A robot carriage of 140 kg pulls itself along a fixed toothed belt, and two rollers press on the belt's smooth back to wrap it round the drive pulley. Design that roller. The belt is 25 mm wide and may not be bent backwards round less than 80 mm. From the roller's axis, the straight run's back is 39.85 mm away and the pulley's axis 76.3 mm; the pulley measures 66.7 mm over the belt. The roller turns on two 6001 bearings, 12 × 28 × 8 mm, whose outer faces are 30 mm apart, midway between plates with a 44 mm gap. Belt tension reaches 2.1 kN and turns through 126°, which loads the roller with 3.8 kN. The hall is dusty. We use 400 a year.

The belt's bending limit and the straight run both lead to 80 mm diameter. That leaves 3 mm to the belt on the pulley. The face is plain and 30 mm wide, 2.5 mm more than the belt on each side.

I turn it from 11SMnPb30 bar. Each end has a bearing seat 8 mm deep, bored 0.015 mm under 28 so that the outer ring cannot creep under the turning load. Between the seats the bore is 24 mm; its shoulders touch only the outer rings and set them 14 mm apart. Each bearing carries 1.9 kN at the peak.

The roller is nearly solid and weighs about 1.06 kg. Spinning it costs the drive roughly as much as half a kilogram more on the carriage, so hollowing it out isn't worth the turning time. Half-millimetre chamfers lead the bearings in and spare the belt.

The part in build123d (millimetres):

```python
"""Traverse idler."""

import math
from collections import namedtuple
from build123d import *

Tooth = namedtuple("Tooth", "pitch back high root tip line idler")  # line: from the pulley's tips to the pitch line; idler: the least on the back of a high-flex belt
HTD_8M = Tooth(8, 2.2, 3.4, 5, 3, 0.69, 80)
Motor = namedtuple("Motor", "watts torque rpm size length cap pilot circle screw shaft reach brake grams")  # rpm: at the axis's top speed
MOTOR_750 = Motor(750, 2.39, 3000, 80, 115, 24, 70, 90, "M6x20", 19, 30, False, 2600)
Gearbox = namedtuple("Gearbox", "ratio size square length ring ring_l adapter adapter_l pilot circle screw shaft key hub pinch pinch_at grams")
GEAR_80 = Gearbox(10, 80, False, 50, 80, 13, 80, 25, 60, 70, "M6x20", 20, 6, 48, "M5x20", 15.5, 2300)
Drive = namedtuple("Drive", "name motor gear tooth teeth belt pulley_w set_screw face idler spread stand")
TRAVERSE_DRIVE = Drive("Traverse", MOTOR_750, GEAR_80, HTD_8M, 25, 25, 30, "M5x12", 34, 80, 47, 100)
IDLER_W = 30
BEARING_PRESS = 0.015
IDLER_BORE = 24
Bearing = namedtuple("Bearing", "bore outside width inner race")
B6001 = Bearing(12, 28, 8, 17.1, 23.2)


def outline(points):
    """A face inside (x, y) or (x, y, corner radius) points."""
    rim = []
    for before, (x, y, *radius), after in zip([points[-1], *points], points, [*points[1:], points[0]]):
        here = Vector(x, y)
        back, on = (Vector(*before[:2]) - here).normalized(), (Vector(*after[:2]) - here).normalized()
        if radius and radius[0]:
            half = math.radians(back.get_angle(on)) / 2
            leg, rise = radius[0] / math.tan(half), radius[0] / math.sin(half) - radius[0]
            rim.append((here + back * leg, here + (back + on).normalized() * rise, here + on * leg))
        else:
            rim.append((here,))
    edges = []
    for corner, following in zip(rim, [*rim[1:], rim[0]]):
        if len(corner) == 3:
            edges.append(Edge.make_three_point_arc(*corner))
        if (following[0] - corner[-1]).length > 1e-6:
            edges.append(Edge.make_line(corner[-1], following[0]))
    face = Face(Wire(edges))
    return face if face.normal_at().Z > 0 else -face


def spin(points):
    """A turned shape about z from (radius, z) points."""
    revolve(Plane.XZ * outline(points), Axis.Z)


diameter = TRAVERSE_DRIVE.idler

r, seat, rib, half, lead = diameter / 2, (B6001.outside - BEARING_PRESS) / 2, IDLER_BORE / 2, IDLER_W / 2, 0.5
end = [(rib, half - B6001.width), (seat, half - B6001.width), (seat, half - lead), (seat + lead, half), (r - lead, half), (r, half - lead)]
with BuildPart() as roller:
    spin(end + [(a, -b) for a, b in end[::-1]])

result = roller.part
```
